- Carries the small antenna head in front of a radar dish on a drone, and leads its coaxial cable through.
- Datum: the dish's flat centre, front face. The axis is square to it.
- The dish is 1.5 mm sheet with a 10 mm hole in the middle. Six 2.2 mm tapping screws, with 4.2 mm heads, pass through it on a 21 mm circle into a plastic mount behind.
- The head has a round stem, 9.8 mm in diameter and 10 mm long, to be bonded. Its shoulder must stand 35 mm in front of the datum.
- Cable: 2.5 mm, with a 4 mm plug.
- The head weighs about 15 g. Expect a 20 N knock on it in handling, 45 mm from the dish.
- One per aircraft, 150 a year, outdoors.

The head has to stand square to the dish and on its axis. A tube and flange turned in one piece from 6061 aluminium do both, and at 150 a year bar stock is simpler than a joint.

The bore is reamed to 10 mm right through. It leaves 0.1 mm round the stem for the bond, matches the dish's hole and passes the plug easily. The outside is 13 mm, so the wall is 1.5 mm. A 20 N knock 45 mm out bends the tube with 0.9 N m, or about 6 MPa. The overall length is 35 mm, so the tube's end sets the head's distance.

The flange is 28 mm across and 2 mm thick. Its six 2.4 mm holes lie on the 21 mm circle, where the screw heads clear the tube by 1.9 mm and stay within the rim. The same screws clamp the thin dish between flange and mount.

CAD program (CadQuery, mm):

```python
"""Feed tube."""

import cadquery as cq

ESC_HOLE = 2.4
FEED_D, FEED_BORE, FEED_L, FEED_FLANGE_D, FEED_FLANGE_T, FEED_PCD, FEED_SCREWS = 13, 10, 35, 28, 2, 21, 6

feed = (
    cq.Workplane("XY")
    .circle(FEED_FLANGE_D / 2)
    .extrude(FEED_FLANGE_T)
    .union(cq.Workplane("XY").circle(FEED_D / 2).extrude(FEED_L))
    .faces("<Z")
    .workplane(origin=(0, 0, 0))
    .hole(FEED_BORE)
    .faces("<Z")
    .workplane(origin=(0, 0, 0))
    .polarArray(FEED_PCD / 2, 0, 360, FEED_SCREWS)
    .hole(ESC_HOLE)
)

result = feed
```
